Cooling water leaves a pump housing through a port in a flat face, and has to turn sideways into a hose elbow.

- Datum: the port's centre on that face, u toward the elbow, v across.
- Port bore 10 mm. Round it a groove 21 mm across and 2.3 mm deep holds an O-ring of 15 x 3 mm.
- Two M4 threads at (u, v) = (-11, -8.5) and (11, 8.5).
- The face is the floor of a round pocket, radius 23 mm. On the u side the housing ends 18 mm from the port.
- The elbow screws in along u with G1/4, thread 7 mm long. It seals on a flat seat at u = 35.5 mm, 12.7 mm out from the face.
- Water at up to 6 bar, 15 to 40 °C, for years. Visible from outside.
- 400 a year.

Two bores at right angles are all the water needs, so a short piece of 25.4 mm square 6061-T6 bar is milled to 52 mm and drilled. It is anodised black against the water and for looks.

A 10 mm bore goes 17 mm in from the mounting face. An 8 mm bore from the end meets it at mid-height, 12.7 mm up, behind the G1/4 thread. The end is spot-faced 21 mm wide and 0.5 mm deep, which gives the elbow's seal a true seat.

The block reaches from u = -16 to 36 mm. Its inner corners lie 20.4 mm from the port and clear the 23 mm pocket. The other end stands outside the housing, where the elbow can turn.

The flat underside covers the O-ring groove. At 6 bar the water pushes with 0.6 x 346 mm² = 208 N, or 104 N per screw. The screw holes run right through and keep about 2 mm of wall to the 8 mm bore.

The part in CadQuery (millimetres):

```python
"""Water block."""

import cadquery as cq

CLEAR = {3: 3.4, 4: 4.5, 5: 5.5, 6: 6.6, 8: 9}
G14, G38, PIPE_PITCH = 13.16, 16.66, 1.337  # G1/4 and G3/8, ISO 228
CORE = {3: 2.5, 4: 3.3, 5: 4.2, 6: 5, 8: 6.8, G14: 11.8, G38: 15.081}
BLOCK, BLOCK_END = (52, 25.4, 25.4), 36  # length, width and height; the elbow's end lies 36 from the housing port's centre
BLOCK_TAPS = [(-11, -8.5), (11, 8.5)]


def port(d, rise, thread, depth, bore, bore_depth):
    """A spot face of diameter d, cut down by rise, and the bores in its middle."""
    core_depth = depth + 3 * PIPE_PITCH
    return (
        cq.Workplane("XZ", origin=(BLOCK_END - rise, 0, BLOCK[2] / 2))
        .polyline([
            (rise, 0),
            (rise, d / 2),
            (0, d / 2),
            (0, thread / 2),
            (-depth, thread / 2),
            (-depth, CORE[thread] / 2),
            (-core_depth, CORE[thread] / 2),
            (-core_depth, bore / 2),
            (-bore_depth, bore / 2),
            (-bore_depth, 0),
        ])
        .close()
        .revolve(360, (0, 0), (1, 0))
    )


# pointed hole from below, which the port's bore runs into
inlet = (
    cq.Workplane("XZ")
    .polyline([(0, 0), (10 / 2, 0), (10 / 2, 17), (0, 17 + 0.3 * 10)])
    .close()
    .revolve(360, (0, 0), (0, 1))
)

screws = cq.Workplane("XY").pushPoints(BLOCK_TAPS).circle(CLEAR[4] / 2).extrude(BLOCK[2])

block = (
    cq.Workplane("XY", origin=(BLOCK_END - BLOCK[0] / 2, 0, 0))
    .box(*BLOCK, centered=(True, True, False))
    .cut(inlet)
    .cut(screws)
    .cut(port(21, 0.5, G14, 10, 8, BLOCK_END))
)

result = block
```
